If the controller fails, a robot's forearm must be stopped mechanically soon after its working range of 160° each way, before its cables are overtwisted. The moving half of that stop sits on the rear face of the roll reducer's turning flange, where two neighbouring M3 screws, 30° apart on a 74 mm circle, pass through into the forearm and can hold it. Inward, the reducer's fixed drum is 64 mm across; 10 mm behind the flange lies the fixed frame, from which a sleeved stud 9 mm across and 5 mm high stands up, 37.5 mm from the axis and opposite the dog at mid-travel. The joint can push with 20 N m and turn at 324° a second; one each for 1,000 robots a year.

At 37.5 mm from the axis, 20 N m becomes 533 N on the stud. That falls on a small block held by two M3 screws, so it is milled from C45 steel bar and blackened.

The block is 9.5 mm high. It clears the frame by 0.5 mm and overlaps the stud by 4.5 mm. It is 6 mm wide, which keeps it 0.7 mm off the reducer's drum.

The length of the nose sets the angle. With 13 mm, its end meets the stud when their centres are 6.5 + 4.5 = 11 mm apart along the track, or 17° at that radius. The joint therefore stops at 163°, 3° past its range.

On each side the nose steps down to an ear 1.5 mm thick, so that the reducer's own screws still reach their threads. The push comes about 7 mm above the flange and tips the block with 3.9 N m, which screws 19 mm apart hold with about 200 N.

That covers a joint that leans on its stop, not one that runs into it. At 324° a second the moving parts carry about 2 J, most of it in the motor's rotor and the reducer. Even if the stud's sleeve gave its whole 1.5 mm, this would add 1.3 kN to the push and make nearly 1.9 kN, and the true peak is higher. The block is not yet proved for that: before the series is made, a loaded arm must be driven into the stop at full speed, and block, screws and stud must hold.

The part in FreeCAD (millimetres):

```python
"""Stop dog. z = 0 is the flange's rear face, and z points to the frame. The origin is midway between the two screws, 35.7 mm from the joint's axis."""

import math
import FreeCAD as App
import Part
from FreeCAD import Vector

CLEAR = {2.5: 2.9, 3: 3.4, 4: 4.5, 5: 5.5, 6: 6.6, 8: 9}

# A bolt circle.
FLANGE_BOLTS_COUNT = 12
FLANGE_BOLTS_CIRCLE = 74

DOG_WIDTH = 6
DOG_NOSE = 13
DOG_HEIGHT = 9.5
DOG_EAR = 1.5


def outline(x, r):
    """A slot along X, with its end centres at -x and x."""
    return Part.Face(Part.Wire([
        Part.LineSegment(Vector(-x, -r, 0), Vector(x, -r, 0)).toShape(),
        Part.Arc(Vector(x, -r, 0), Vector(x + r, 0, 0), Vector(x, r, 0)).toShape(),
        Part.LineSegment(Vector(x, r, 0), Vector(-x, r, 0)).toShape(),
        Part.Arc(Vector(-x, r, 0), Vector(-x - r, 0, 0), Vector(-x, -r, 0)).toShape(),
    ]))


# half the distance between two neighbouring flange screws
hole_x = FLANGE_BOLTS_CIRCLE / 2 * math.sin(math.pi / FLANGE_BOLTS_COUNT)
DOG_HOLES = [(-hole_x, 0), (hole_x, 0)]

dog = outline(hole_x, DOG_WIDTH / 2).extrude(Vector(0, 0, DOG_HEIGHT))

# ear
for x in (DOG_NOSE / 2, -DOG_NOSE / 2 - 9):
    dog = dog.cut(Part.makeBox(9, 16, DOG_HEIGHT - DOG_EAR + 1, Vector(x, -8, DOG_EAR)))

# screws
for x, y in DOG_HOLES:
    dog = dog.cut(Part.makeCylinder(CLEAR[3] / 2, DOG_EAR + 1, Vector(x, y, -0.5)))

result = dog
Part.show(result)
```
